A shoulder reducer moves a robot's forearm by this crank and a rod. Angles are from the crank's own line, anticlockwise.

- A Ø206 reducer seat is joined behind it. The lower arm lies 23 in front of that seat.
- On the axis: a bearing stub, Ø56. At 205: a rod stub, Ø44.
- Peak torque 1,960 N m. The rod acts 76 beside the plate's middle, at 38° to the crank or more.
- Travel ends on Ø50 buffers, centred 165 out. Their faces lie 45 to each side of the middle of a fixed bar, which then stands at -33° or -169°.
- One rubber pad meets the crank's side, 145 out and 36 from its line. Another meets a radial face at 152°, 152 out.
- The tip, at 241, needs a zero mark.
- 100 a year.

The rod pulls well beside the plate, so the crank bends sideways. At peak the rod carries 1.96 / (0.205 × sin 38°) = 15.5 kN, of which 12.2 acts along the crank. Over 76 mm that is 930 N m, or 194 MPa in a section 72 × 20. In-plane bending adds 80 MPa beside the hub, and the direct pull 8: about 280 at the corners, where twist adds nothing, against S355's 345. In 15 mm plate the same sum would be about 460, well past yield, so I use 20, which leaves 3 mm to the lower arm.

Arm, hub, tooth and horn are one laser-cut piece. The tooth's and the horn's faces lie parallel to the bar at each end of travel, so they land flat on the buffers. The horn's back is the radial face for the second pad.

The Ø56 seat is bored after welding, true to the reducer seat. A notch in the tip marks zero.

The model, in build123d:

```python
"""Crank plate. The tooth and the horn land flat on the cross bar's buffers."""

from math import cos, radians, sin
from build123d import *

CRANK_LENGTH = 205                      # crank and forearm tail
FORE_UP, FORE_DOWN = 25, 107            # the forearm's travel in degrees, from level
OVERRUN = 2                             # degrees from a limit to its buffer
WELD_GAP = 0.1                          # a side, where one piece is set into another for welding
LEAD = 0.5                              # lead-in chamfer


def polar(r, angle, at=(0, 0)):
    return at[0] + r * cos(radians(angle)), at[1] + r * sin(radians(angle))


def slanted(along, across, angle, at=(0, 0)):
    return polar(across, angle + 90, polar(along, angle, at))


NOTCH = 3                               # of a zero mark on a rim
BAR_T = 30
BAR_ANGLE = -60
BUFFER_H = 30
BUFFER_FACE = BAR_T / 2 + BUFFER_H
STOP_REACH = 180
STOP_FLARE = 130                        # inside the buffer, the horn's face flares out to the hub
CRANK_T, CRANK_END = 20, 36
CRANK_DISC = 60                         # its hub, welded to the reducer seat with the roots of arm and horn
CRANK_HORN_BACK, CRANK_HORN_NECK, CRANK_HORN_HEEL = 152, 120, 110   # the edge that meets the link pad: its angle, its inner end, the angle of its root
CRANK_HORN_TOE = 206                    # the angle of the horn's root on the buffer's side
STUB_SPIGOT = 44
SUPPORT_SPIGOT = 56


def outline(points):
    """A plate's outline through (x, y) or (x, y, corner radius)."""
    with BuildSketch() as sketch:
        with BuildLine():
            Polyline([p[:2] for p in points], close=True)
        make_face()
        for x, y, r in (p for p in points if len(p) == 3):
            fillet(sketch.vertices().sort_by_distance((x, y, 0))[0], r)
    return facing_up(sketch.sketch)


def facing_up(sketch):
    return Sketch([face if face.normal_at().Z > 0 else -face for face in sketch.faces()])


def section(points):
    """Half section of a turned piece through (diameter, z) or (diameter, z, chamfer)."""
    at = [Vector(p[0] / 2, p[1]) for p in points]
    line = []
    for k, p in enumerate(points):
        if len(p) == 3:
            line += [at[k] + (at[j % len(at)] - at[k]).normalized() * p[2] for j in (k - 1, k + 1)]
        else:
            line.append(at[k])
    return Plane.XZ * outline([(p.X, p.Y) for p in line])


def holes(spots, d, z0, z1):
    with Locations(*[(x, y, (z0 + z1) / 2) for x, y in spots]):
        Cylinder(d / 2, abs(z1 - z0), mode=Mode.SUBTRACT)


def bore(d, z0, z1, at=(0, 0)):
    """A fitted bore with its lead-in at z1."""
    back = LEAD if z0 > z1 else -LEAD
    with Locations(at):
        add(revolve(section([(0, z0), (d, z0), (d, z1 + back), (d + 2 * LEAD, z1), (0, z1)]), Axis.Z, mode=Mode.PRIVATE),
            mode=Mode.SUBTRACT)


tooth, horn, tip = BAR_ANGLE + FORE_UP + OVERRUN, BAR_ANGLE - FORE_DOWN - OVERRUN, CRANK_LENGTH + CRANK_END
with BuildPart() as plate:
    with BuildSketch():
        Circle(CRANK_DISC)
        SlotCenterPoint((CRANK_LENGTH / 2, 0), (CRANK_LENGTH, 0), 2 * CRANK_END)
        add(outline([slanted(CRANK_DISC, BUFFER_FACE, tooth), (*slanted(STOP_REACH, BUFFER_FACE, tooth), 4), (CRANK_LENGTH, -CRANK_END / 2)]))
        add(outline([polar(CRANK_DISC - 4, CRANK_HORN_TOE), (*slanted(STOP_FLARE, -BUFFER_FACE, horn), 20),
                     (*slanted(STOP_REACH, -BUFFER_FACE, horn), 4), (*polar(STOP_REACH + 4, CRANK_HORN_BACK), 4),
                     (*polar(CRANK_HORN_NECK, CRANK_HORN_BACK), 20), polar(CRANK_DISC - 4, CRANK_HORN_HEEL)]))
        add(outline([(tip - NOTCH / 2, 0), (tip + NOTCH / 2, -NOTCH), (tip + NOTCH / 2, NOTCH)]), mode=Mode.SUBTRACT)
    extrude(amount=CRANK_T)
    bore(SUPPORT_SPIGOT, 0, CRANK_T)
    holes([(CRANK_LENGTH, 0)], STUB_SPIGOT + 2 * WELD_GAP, 0, CRANK_T)

result = plate.part
```
